Double-acting piston for a small gripper cylinder, 600 a year. Heights are from the lower stop, with the piston down.

- Bore 33 mm, 8 bar on either side, stroke 8 mm.
- Lower stop: floor of a 19 mm dish, 1.5 mm deep in the end cover. A 9 mm well in its middle, 2.7 mm deeper, takes the head of the rod's screw.
- Upper stop: a 15 mm flange whose face is at 12, below a cylinder roof at 15.5.
- Air must reach each face at its stop.
- Undercuts lie below 3.05 and above 13.45; the seal, an X-ring 29.87 × 1.78, must stay between them.
- Rod: its end is at 2.8, with a 7.1 mm pilot 1.1 long. An M4 screw holds it from below, with a bonded seal 7 mm across and 1 thick.
- It carries a ring magnet 27 × 21 × 3 mm for position switches.
- Greased, filtered air; thrust up to 684 N.

Light, non-magnetic and round throughout: the piston is turned from 6061-T6 with rim, groove and socket in one chucking, then anodised. It needs no angular setting on the rod.

The rim is 32.8 mm across and 5 mm thick. An 18 mm hub, 2 mm high, stops in the dish and holds the lower face 0.5 mm off the cover. The top is at 7 mm, so after 8 mm of stroke it stands 0.5 mm under the roof.

A cup 27.2 mm across and 3 mm deep takes the magnet. Its floor meets the flange, which passes through the magnet's hole.

The seal groove is 29.85 mm across and 2.15 wide, centred at 4.25 mm. It squeezes the ring 12%, and its edges travel from 3.18 to 13.33 mm, just inside the undercuts. A 7.2 mm socket centres the rod. Between it and the 7.3 mm seal seat a 2 mm web takes the screw's clamp.

The model, in CadQuery:

```python
"""Piston. Stands on its hub. It is round throughout, so it goes on at any angle."""

import cadquery as cq

LEAD = 0.3  # lead-in of seats and spigots
MOUTH = 0.2  # countersink of small holes
BORE = 33  # H7, before the hard coat; polished after it
PISTON_D = BORE - 0.2
PISTON_T = 5
HUB_D, HUB_H = 18, 2  # the hub stops on the end cover, the floor of the piston's cup on the 15 mm flange
PISTON_H = HUB_H + PISTON_T
X_GROOVE_W = 2.15
PISTON_GROOVE_D = 29.85
PISTON_SEAL_H = HUB_H + 2.25
MAGNET_D = 27
MAGNET_T = 3
GLUE_GAP = 0.2
PISTON_HOLE = 4.3
HEAD_SEAT_D, HEAD_SEAT_DEPTH = 7.3, 0.8  # centres the bonded seal
SOCKET_D, SOCKET_DEPTH = 7.2, 1.2


def turned(*profile):
    """A body of revolution about z, from (radius, height) points."""
    return cq.Workplane("XZ").polyline(profile).close().revolve(360, (0, 0, 0), (0, 1, 0))


cup, floor = (MAGNET_D + GLUE_GAP) / 2, PISTON_H - MAGNET_T

# Rim with its seal groove, and the hub
groove = (
    cq.Workplane("XY", origin=(0, 0, PISTON_SEAL_H))
    .circle(BORE / 2)
    .circle(PISTON_GROOVE_D / 2)
    .extrude(X_GROOVE_W / 2, both=True)
)
piston = (
    cq.Workplane("XY", origin=(0, 0, HUB_H))
    .circle(PISTON_D / 2)
    .extrude(PISTON_T)
    .edges("%CIRCLE")
    .chamfer(LEAD)
    .union(cq.Workplane("XY").circle(HUB_D / 2).extrude(HUB_H))
    .cut(groove)
)

# Cup for the magnet, socket for the stem, and the screw's hole
socket = SOCKET_D / 2
piston = (
    piston.cut(
        turned((0, PISTON_H), (cup + LEAD, PISTON_H), (cup, PISTON_H - LEAD), (cup, floor), (socket + MOUTH, floor), (socket, floor - MOUTH),
               (socket, floor - SOCKET_DEPTH), (0, floor - SOCKET_DEPTH))
    )
    .faces("<Z")
    .workplane(origin=(0, 0, 0))
    .cboreHole(PISTON_HOLE, HEAD_SEAT_D, HEAD_SEAT_DEPTH)
)

result = piston
```
